Closing the underside of a small servo, this part carries the circuit board and takes the heads of the case screws. The case above it measures 39.3 × 19.3 mm over its 1.1 mm walls at the joint, 3.6 mm above the servo's base, with a rubber lead exit just above the joint at one end. The board is 15 × 33.6 mm with its corners cut away; its underside lies at 2.8 mm and its components hang up to 1.6 mm below. Four 2 mm screws on 14.4 × 34.4 mm enter from below, with heads 3.8 mm across and 1.7 mm high that mustn't stand proud. The servo is tilted, lead end first, into a 40 mm long opening in a tray up to 3 mm thick. Dust must stay out, and 50,000 are made each year.

A shallow tray with ledges, notches and grooves suits moulding at this volume, and PA6-GF30 stays stiff under the screw heads.

The floor is 1.1 mm thick, which leaves 1.7 mm below the board for its components. A ledge in each corner carries the board at 2.8 mm. The screw heads sit in corner notches 1.8 mm deep, so a 1.7 mm head stays above the underside. Each seat has a recess 0.4 mm deep for a small sealing ring, with at least 1 mm of plastic left above it.

Both ends lean in by 0.7 mm over the lowest 3 mm, because a square corner would catch first on the tray's edge as the servo tilts. A lean of 1 mm would leave the rim of each domed screw head 0.08 mm proud of the end; 0.7 mm puts the rim 0.1 mm inside and still clears the tray's edge.

Lips 0.8 mm high locate the cover on three sides. The fourth is left free for the rubber lead exit. A 0.6 × 0.4 mm groove outside the lips takes the seam's seal.

The part in FreeCAD (millimetres):

```python
"""Bottom cover."""

import math
import FreeCAD as App
import Part
from FreeCAD import Vector

CASE_L, CASE_W, CASE_R = 39, 19, 1.5  # at the upper seam; drops into the standard 40 x 20 servo opening
WALL = 1.1
DRAFT = 0.5  # on the tall walls
SHORT_DRAFT = 1  # on short walls, ribs and bosses
LOW_SEAM = 3.6
DECK = 23  # the gear deck and the upper seam
COVER_LEAN, COVER_LEAN_H = 0.7, 3  # the bottom cover's ends lean in, so that the servo tilts into a 40 long opening in a 3 thick tray; more would bare the screw heads
SCREW_X, SCREW_Y = 14.4, 34.4  # case screw pattern
SCREW_D = 2
SCREW_CLEAR = 2.2
SCREW_SEAT, SCREW_NOTCH_R, COLUMN_R = 1.8, 2.2, 2.1
LIP_T, LIP_H, LIP_PLAY, LIP_GAP = 0.8, 0.8, 0.08, 2.3  # the lips end LIP_GAP from the screws
SEAL_W, SEAL_L, SEAL_R = 17.6, 37.6, 1  # the middle of both seams' grooves
SEAL_GROOVE_W = 0.6
SEAL_GROOVE_H = 0.4
LEAD_IN, SEAM_BREAK = 0.3, 0.15  # chamfers
ROOT_R = 0.35  # in inside corners
BOARD_Z = 2.8
BOARD_LEDGE_R = 3.2


def lean(height, angle):
    return height * math.tan(math.radians(angle))


FLARE = lean(DECK - LOW_SEAM, DRAFT)  # the case is this much a side wider at the lower seam
LOW_W, LOW_L, LOW_R = CASE_W + 2 * FLARE, CASE_L + 2 * FLARE, CASE_R + FLARE
RIM = WALL + LIP_PLAY + LIP_T  # a wall with the lip's ledge
QUADRANTS = ((1, 1), (-1, 1), (-1, -1), (1, -1))


def outline(corners, z, inset=0):
    """A level wire through square corners (x, y, radius), given counterclockwise, moved in by inset."""
    bends = []
    for i, (x, y, r) in enumerate(corners):
        before, after = corners[i - 1], corners[(i + 1) % len(corners)]
        a = Vector(x - before[0], y - before[1], 0).normalize()
        b = Vector(after[0] - x, after[1] - y, 0).normalize()
        turn = a.cross(b).z  # 1 at an outside corner, -1 at an inside corner
        corner = Vector(x, y, z) + (b - a) * (turn * inset)
        if r:
            r -= turn * inset
        bends.append((corner - a * r, corner + (b - a) * (r * (1 - math.sqrt(0.5))), corner + b * r, r))
    edges = []
    for i, (start, middle, end, r) in enumerate(bends):
        edges.append(Part.LineSegment(bends[i - 1][2], start).toShape())
        if r:
            edges.append(Part.Arc(start, middle, end).toShape())
    return Part.Wire(edges)


def level_edges(shape, z):
    return [e for e in shape.Edges if abs(e.CenterOfMass.z - z) < 1e-4]


def prism(corners, z, height):
    return Part.Face(outline(corners, z)).extrude(Vector(0, 0, height))


def drafted(corners, z, height, angle, end_r=0):
    """An outline extruded up (or down, if height is negative), its sides leaning in by angle and its far end rounded."""
    far = outline(corners, z + height, lean(abs(height), angle))
    solid = Part.makeLoft([outline(corners, z), far], True, True)
    if end_r:
        solid = solid.makeFillet(end_r, level_edges(solid, z + height))
    return solid


def rectangle(width, length, radius=0, x=0, y=0):
    return [(x + sx * width / 2, y + sy * length / 2, radius) for sx, sy in QUADRANTS]


def corner_sketch(radius):
    """Four blocks that run from the case screws out into the corners."""
    reach = 4
    size = 2 * (reach + radius)
    return [rectangle(size, size, radius, sx * (SCREW_X / 2 + reach), sy * (SCREW_Y / 2 + reach)) for sx, sy in QUADRANTS]


def room_sketch(width, length, column_r, corner_r=0):
    """The inside of a case part, between its four screw columns."""
    x, y = SCREW_X / 2 - column_r, SCREW_Y / 2 - column_r
    quarter = [(width / 2, y, corner_r), (x, y, column_r), (x, length / 2, corner_r)]
    corners = []
    for sx, sy in QUADRANTS:
        points = [(sx * px, sy * py, r) for px, py, r in quarter]
        corners += points if sx * sy > 0 else points[::-1]
    return corners


def groove(z, height):
    """A seal's groove, between the lips and the outside."""
    outer, inner = [
        prism(rectangle(SEAL_W + grow, SEAL_L + grow, SEAL_R + grow / 2), z, height)
        for grow in (SEAL_GROOVE_W, -SEAL_GROOVE_W)
    ]
    return outer.cut(inner)


lip_x, lip_y = LOW_W / 2 - RIM + LIP_T / 2, LOW_L / 2 - RIM + LIP_T / 2

cover = drafted(rectangle(LOW_W, LOW_L, LOW_R), LOW_SEAM, -LOW_SEAM, SHORT_DRAFT)
for end in (-1, 1):
    wedge = Part.makePolygon([
        Vector(-LOW_W, end * (LOW_L / 2 - 2 * COVER_LEAN), -COVER_LEAN_H),
        Vector(-LOW_W, end * (LOW_L / 2 + COVER_LEAN), -COVER_LEAN_H),
        Vector(-LOW_W, end * (LOW_L / 2 + COVER_LEAN), 2 * COVER_LEAN_H),
        Vector(-LOW_W, end * (LOW_L / 2 - 2 * COVER_LEAN), -COVER_LEAN_H),
    ])
    cover = cover.cut(Part.Face(wedge).extrude(Vector(2 * LOW_W, 0, 0)))
cover = cover.removeSplitter()
cover = cover.makeFillet(0.5, level_edges(cover, 0))
cover = cover.makeChamfer(SEAM_BREAK, level_edges(cover, LOW_SEAM))

# a ledge in each corner carries the board, over the room for its parts
cover = cover.cut(prism(room_sketch(LOW_W - 2 * RIM, LOW_L - 2 * RIM, COLUMN_R), LOW_SEAM, BOARD_Z - LOW_SEAM))
cover = cover.cut(drafted(room_sketch(LOW_W - 2 * RIM, LOW_L - 2 * RIM, BOARD_LEDGE_R, 0.45), BOARD_Z, WALL - BOARD_Z, SHORT_DRAFT, ROOT_R))

# locating lips, clear of the strain relief, and the seal's groove
lips = [rectangle(LIP_T, SCREW_Y - 2 * LIP_GAP, 0, side * lip_x, 0) for side in (-1, 1)]
lips.append(rectangle(SCREW_X - 2 * LIP_GAP, LIP_T, 0, 0, -lip_y))
for lip in lips:
    cover = cover.fuse(drafted(lip, LOW_SEAM, LIP_H, 3 * SHORT_DRAFT, LEAD_IN))
cover = cover.removeSplitter()
cover = cover.cut(groove(LOW_SEAM, -SEAL_GROOVE_H))

# corner notches for the screw heads, each with a seat for its seal
for notch in corner_sketch(SCREW_NOTCH_R):
    cover = cover.cut(drafted(notch, 0, SCREW_SEAT, 2 * SHORT_DRAFT, 0.2))
for sx, sy in QUADRANTS:
    screw = Vector(sx * SCREW_X / 2, sy * SCREW_Y / 2, 0)
    cover = cover.cut(Part.makeCylinder(SCREW_CLEAR / 2, LOW_SEAM, screw))
    cover = cover.cut(Part.makeCylinder(SCREW_D / 2 + SEAL_GROOVE_W, SCREW_SEAT + SEAL_GROOVE_H, screw))

result = cover.removeSplitter()
Part.show(result)
```
